A current of 0.16 A has to pass from a circuit board to a bright stainless steel sleeve, 4 mm across, on a shaft that turns at up to 900 rpm in a toy. The shaft runs parallel to the board with its axis 5.5 mm above the top face; two 0.9 mm solder holes, 2.2 mm apart along the shaft, go through the 0.8 mm board 0.55 mm to one side of the axis, and the contact touches the sleeve on the other side with about 0.2 N. The shaft is lowered into place from above after soldering, and with two contacts in each toy the yearly need is 400,000.

A leaf spring does this in one piece: phosphor bronze, 0.1 mm thick and 2.9 mm wide, stamped, bent and silver-plated.

The holes lie on the far side of the axis, so a flat foot runs 2.6 mm under the shaft and the leaf rises beside it. The foot rests on the board and sets the leaf's angle, which two tabs in loose holes would not.

The leaf is soft enough to forgive errors of place. 0.2 N at 5.5 mm bends it by 0.2 x 5.5³ / (3 x 110,000 x 0.0002) = 0.5 mm, by which it must lean inward before the shaft goes in. An error of 0.1 mm then changes the force by a fifth. Its root sees 0.2 x 5.5 x 6 / (2.9 x 0.1²) = 230 MPa, which hard bronze stands.

The bend between foot and leaf is therefore closed by 5.2 degrees past square, since 0.5 / 5.5 is the tangent of that angle. An upright leaf would only touch the sleeve, with no force. The program draws the leaf free, with this lean; the shaft pushes it back to about upright.

A 0.5 mm slit divides the leaf into two fingers, so that one still touches if the other bounces. Above the contact the lips flare outward from the leaf by 45 degrees and let the shaft slide in. Even with the leaf free, their tips stand 0.5 mm outside the sleeve's side.

CAD program (CadQuery, mm):

```python
"""Brush. A forked leaf that leans on a sleeve with both fingers; its flared lips let the shaft in. It stands on a flat foot, which sets its angle,
and two tabs at the toe go through the board. Its origin is on the board under the leaf. The leaf is drawn free, leaning 0.5 mm toward the shaft at the contact; the shaft pushes it about upright"""

import math
import cadquery as cq

BRUSH_T = 0.1
BRUSH_W = 2.9
BRUSH_SLIT = 0.5
BRUSH_TAB = 0.7
BRUSH_BEND_R = 0.3
BRUSH_LEAN = 5.2  # degrees past square at the heel, which give the contact its 0.2 N
BRUSH_LEG, BRUSH_FOOT, BRUSH_NECK, BRUSH_FORK, BRUSH_RISE, BRUSH_FLARE, BRUSH_LIP = 1.3, 2.6, 0.7, 2, 6.3, 45, 1.7


def polar(r, angle):
    return r * math.cos(math.radians(angle)), r * math.sin(math.radians(angle))


r, sole = BRUSH_BEND_R + BRUSH_T / 2, BRUSH_T / 2
top = cq.Vector(0, *polar(BRUSH_RISE, 90 + BRUSH_LEAN))
lip = top + cq.Vector(0, *polar(BRUSH_LIP, 90 + BRUSH_LEAN - BRUSH_FLARE))
path = cq.Wire.makePolygon(
    [
        cq.Vector(0, -BRUSH_FOOT, -BRUSH_LEG),
        cq.Vector(0, -BRUSH_FOOT, sole),
        cq.Vector(0, 0, sole),
        top,
        lip,
    ]
).fillet(r)

neck = (
    cq.Workplane("XY", origin=(0, -BRUSH_FOOT, -BRUSH_LEG))
    .box(BRUSH_W - 2 * BRUSH_TAB, 2 * BRUSH_NECK, 1 + BRUSH_LEG, centered=(True, True, False))
)
slit = (
    cq.Workplane("XZ")
    .center(0, BRUSH_FORK + BRUSH_RISE)
    .slot2D(2 * BRUSH_RISE, BRUSH_SLIT, 90)
    .extrude(BRUSH_LIP, both=True)
)

result = (
    cq.Workplane("XY", origin=(0, -BRUSH_FOOT, -BRUSH_LEG))
    .rect(BRUSH_W, BRUSH_T)
    .sweep(path)
    .cut(neck)
    .cut(slit)
)
```
